The deck of a mobile robot is screwed down through square tubes that lie across its base. Tightening a screw would pull the tube's walls together; this part prevents that.

- Tube: 40 mm square outside, 2 mm walls, lying flat on its support.
- Screw: M6, from the deck plate on top, through both walls, into a thread below the tube; tightened to 5 kN.
- The hole in the lower wall is 6.6 mm. The one in the upper wall may be opened to 12 mm.
- The part is put in from above, before the deck goes on.
- Dry, indoors, with vibration from sills.
- 180 a year.

The clamping force should pass from the deck to the lower wall without loading the tube's sides. A spacer between the two walls would have to be fed in from the tube's end. This sleeve drops through the upper wall instead, stands on the lower one, and ends level with the tube's top: 40 - 2 = 38 mm long. The deck then bears on it directly.

It is turned from 6061-T6 bar, 10 mm outside with a 6.6 mm bore for the M6 screw. A 0.4 mm chamfer at the foot leads it into its hole. The foot is also the weakest section: 32 mm² under 5 kN gives 155 MPa, against a yield of about 275 MPa.

The part in CadQuery (millimetres):

```python
"""Beam sleeve. Keeps a bolt from crushing the tube."""

import cadquery as cq

CLEAR = {3: 3.4, 4: 4.5, 5: 5.5, 6: 6.6, 8: 9, 12: 13}
BEAM = 40
BEAM_WALL = 2
SLEEVE_D = 10

bore, top = CLEAR[6] / 2, BEAM - BEAM_WALL
tube = (
    cq.Workplane("XY")
    .circle(SLEEVE_D / 2)
    .extrude(top)
    .faces("<Z")
    .chamfer(0.4)
    .faces(">Z")
    .workplane()
    .hole(2 * bore)
)

result = tube
```
